- Joins an electric motor directly to a pump-jet's rotor: 80 N m, 120 at peak, 1,500 rpm. Six a year.
- Datum: aft face of the thrust bearings; plus is forward.
- Rotor: hub from −98 to −58, held by an 8 mm washer and an M24 × 1.5 nut, with a 10 × 8 × 22 key.
- Two seals for a 40 mm shaft, between −58 and −6: a face seal toward the sea and a lip seal from −13 to −6, with oil between them. They go on from aft, after the shaft is in its bearings.
- Thrust bearings: two of 35 × 72 × 17, from 0 to 34, then an M35 × 1.5 lock nut.
- Motor hub: bore 30, from 228 to 304, key 8 × 7 × 50, circlip ahead.
- Floating bearing 25 × 52 × 15, at 362.
- Resolver: bore 20, from 381 to 397, key 4 × 4 × 12, M8 screw in the shaft's end.
- Forward push: 1.3 kN of thrust and 3.8 kN of sea pressure. The aft end is in sea water.

Everything on this shaft slides on from one end or the other, so the diameters fall both ways from a 44 mm collar. I turn it from 316 stainless, since its aft end runs in the sea, and grind the bearing seats.

The collar's face takes the whole 5.1 kN. Between its chamfer and the bearing's 1.1 mm corner it bears on 390 mm², which is 13 MPa. Forward of it come 35, 32, 30, 28, 25 and 20 mm, so that each piece passes freely to its seat.

Aft, the seals need a 40 mm land but must pass the rotor's seat. A cone of 1 in 10 solves both: it rises from 36 to 40, leads the seals on, and centres the rotor without play when the nut draws it up.

Bare 316 is under 20 HRC, where a lip seal needs about 45: the lip would wear a groove and leak. So from −16 to −4 I turn the land to 39.8 mm, have it hard-chromed, and plunge-grind it back to 40 mm at Ra 0.2 to 0.4 µm. That leaves 0.1 mm of chrome, at over 60 HRC, and no spiral marks to pump oil past the lip.

Shear is highest at the motor's 30 mm seat: 16 × 80,000 / (π × 30³) = 15 MPa, and 23 at peak, before the keyway's notch. Stiffness and bought bearings set the sizes, not strength. Relief grooves end the threads.

The model, in CadQuery:

```python
"""Propeller shaft, along y, with forward as plus. The brief's datum, the aft face of the thrust bearings, lies at y = 416."""

import cadquery as cq

ROTOR_WEB = 358
LAND_R = 20  # under the lip seal, from y = 400 to 412, it is hard chrome, 0.1 thick and plunge-ground to this size
TAPER = 1 / 10
TAPER_START = 320
CARTRIDGE_Y = (370, 450)
TIGHT = 0.005  # on the radius of a bearing's seat, ground to k5
THRUST_Y = 416
COLLAR_Y, COLLAR_R = 413.5, 22  # the thrust bearings' shoulder
SHAFT_Y, NUT_THREAD_END, LOCK_THREAD_END = (278, 812.5), 315, 461
HUB_Y = (644, 750)
HUB_BOSS_END = 720
FLOAT_Y = 778
RESOLVER_Y = 797
KEYS = (333, 10, 8, 22, 14), (682, 8, 7, 50, 11), (805, 4, 4, 12, 7.5)  # station; width, height, length to DIN 6885; the keyway's floor
PITCH = {8: 1.25}


def taper_r(y):
    return LAND_R - (ROTOR_WEB - y) * TAPER / 2


def half_section(points):
    """A profile to revolve about y, from points (along the axis, radius); a third number chamfers that corner."""
    corners = []
    for before, point, after in zip(points[-1:] + points[:-1], points, points[1:] + points[:1]):
        here = cq.Vector(point[1], point[0])
        if len(point) > 2:
            corners += [here + (cq.Vector(p[1], p[0]) - here).normalized() * point[2] for p in (before, after)]
        else:
            corners.append(here)
    return cq.Workplane("XY").polyline([(c.x, c.y) for c in corners]).close()


def groove(start, width, r, root):
    return [(start, r), (start, root), (start + width, root), (start + width, r)]


def tap(body, plane, d, depth):
    """A blind thread along the plane's normal, drilled three pitches deeper."""
    pitch = PITCH[d]
    thread = cq.Workplane(plane).circle(d / 2).extrude(depth)
    core = cq.Workplane(plane).circle((d - pitch) / 2).extrude(depth + 3 * pitch)
    return body.cut(thread).cut(core)


aft, front = SHAFT_Y
shaft = half_section([
    (aft, 0), (aft, 12, 1.5),
    *groove(NUT_THREAD_END, TAPER_START - NUT_THREAD_END, 12, 10.2)[:3],
    (TAPER_START, taper_r(TAPER_START), 0.5), (ROTOR_WEB, LAND_R),
    (COLLAR_Y, LAND_R), (COLLAR_Y, COLLAR_R, 0.3), (THRUST_Y, COLLAR_R, 0.3), (THRUST_Y, 17.5 + TIGHT),
    *groove(CARTRIDGE_Y[1] - 3, 3.15, 17.5 + TIGHT, 16.3)[:3],
    (CARTRIDGE_Y[1] + 0.15, 17.5), (LOCK_THREAD_END, 17.5, 1), (LOCK_THREAD_END, 16),
    (HUB_Y[0], 16), (HUB_Y[0], 14.985),
    *groove(HUB_BOSS_END, 1.6, 14.985, 14.3),
    (HUB_BOSS_END + 6, 14.985, 0.5), (HUB_BOSS_END + 6, 14),
    (FLOAT_Y, 14), (FLOAT_Y, 12.5 + TIGHT),
    (RESOLVER_Y, 12.5 + TIGHT, 0.5), (RESOLVER_Y, 9.98),
    (front, 9.98, 0.5), (front, 0),
]).revolve(360, (0, 0, 0), (0, 1, 0))

for y, width, height, length, floor in KEYS:
    shaft = shaft.cut(cq.Workplane("XY", origin=(0, y, floor)).slot2D(length, width, 90).extrude(height))

shaft = tap(shaft, cq.Plane.named("XZ", origin=(0, front, 0)), 8, 16)

result = shaft
```
